A toy tank's mist effect draws on a small ABS water tank under the turret's roof, and this lid closes it, carries its 10 g when full and lets a child fill it from outside. With the roof's underside and the filler's axis as datums, and x toward the tail, the tank's rim lies 1.3 mm down, spans -14.1 to 15.9 mm by ±14 with 3 mm corners, and has 1.3 mm walls; an ABS cover above has its top 7.4 mm up at the axis, rising 6 degrees toward the tail, with a 9.6 mm hole over the roof's 10 mm one. Screw bosses from that cover end level with the datum at (-19.6, ±7) for 2 x 5 self-tapping screws from below, a silicone stopper 7.8 mm wide plugs the filler, and a 6 mm stick-on membrane at (-9.1, 6), in a 7 mm hole through the roof, must let air in; 100,000 a year.

The lid is moulded in ABS, so that it can be solvent-cemented to both the tank and the cover. A 1.3 mm plate fills the space between rim and roof. Under it a lip 1.2 mm deep sits 0.1 mm inside the tank's wall, which centres the lid and gives the cement a second face.

The filler neck rises from the plate through the roof and is cut off at the cover's 6 degree slope. Cemented into the cover's hole and flush with it, the neck lets overflow run away outside the turret. Its bore is 7.0 mm at the mouth, so the stopper is squeezed by 0.8 mm and seals.

Two ears reach forward to the screw bosses, and the screws' heads sink 0.3 mm into them. They hold the front while the neck holds the middle.

A 2 mm hole under the membrane lets air in as the water leaves. Plate, neck and lip all draw in one direction.

CAD program (CadQuery, mm):

```python
"""Tank lid, drawn in its place in the toy: the roof's underside is at z = 72.6 and the filler's axis at x = 76.6, y = 0."""

import cadquery as cq

WALL = 1.5
DRAFT = 1.0
CORE_DRAFT = 0.6
SCREW_HOLE = 2.3
ROOF_Z = 74.1
FILLER_X = 76.6
FILLER_Z = 80
HUMP_PITCH = 6
TANK_X, TANK_HALF, TANK_Z, TANK_EARS, TANK_SCREW_SEAT, NECK_D = (62.5, 92.5), 14, (59.5, 71.3), [(57, -7), (57, 7)], 71.6, (9.6, 7)
VENT_D = 2
TANK_VENT = (67.5, 6)


def pad(plan, z0, z1, draft=DRAFT, inset=0):
    """Extrudes a rounded rectangle, drawn in by inset, from z0 to z1; it narrows toward z1 by the draft."""
    x0, x1, y0, y1, radius = plan
    outline = (
        cq.Sketch()
        .rect(x1 - x0 - 2 * inset, y1 - y0 - 2 * inset)
        .vertices()
        .fillet(radius - inset)
    )
    return (
        cq.Workplane("XY", origin=((x0 + x1) / 2, (y0 + y1) / 2, z0))
        .placeSketch(outline)
        .extrude(z1 - z0, taper=draft)
    )


def holes(places, d, z0, z1):
    return cq.Workplane("XY", origin=(0, 0, z0)).pushPoints(places).circle(d / 2).extrude(z1 - z0)


ROOF_IN = ROOF_Z - WALL
TANK_PLAN = (*TANK_X, -TANK_HALF, TANK_HALF, 3)

low = TANK_Z[1]
lid = pad(TANK_PLAN, low, ROOF_IN)
for x, y in TANK_EARS:
    lid = lid.union(pad((x - 3, TANK_X[0] + 1, y - 3, y + 3, 1.5), low, ROOF_IN))
lid = lid.union(pad(TANK_PLAN, low, low - 1.2, 3, 1.4))
lid = lid.cut(pad(TANK_PLAN, low - 1.2, low, 3, 2.5))

# The neck ends flush with the turret's cover
neck = (
    cq.Workplane("XY", origin=(FILLER_X, 0, ROOF_IN))
    .circle(NECK_D[0] / 2)
    .extrude(FILLER_Z + 1 - ROOF_IN, taper=CORE_DRAFT)
)
above_cover = (
    cq.Workplane("XY", origin=(FILLER_X, 0, FILLER_Z))
    .transformed(rotate=(0, -HUMP_PITCH, 0))
    .circle(NECK_D[0])
    .extrude(3)
)
bore = (
    cq.Workplane("XY", origin=(FILLER_X, 0, FILLER_Z + 1))
    .circle(NECK_D[1] / 2)
    .extrude(low - (FILLER_Z + 1), taper=CORE_DRAFT)
)
lid = lid.union(neck.cut(above_cover)).cut(bore)

lid = lid.cut(holes([TANK_VENT], VENT_D, low, ROOF_IN))
lid = lid.cut(holes(TANK_EARS, SCREW_HOLE, low, ROOF_IN))
lid = lid.cut(holes(TANK_EARS, 4.1, low, TANK_SCREW_SEAT))

result = lid
```
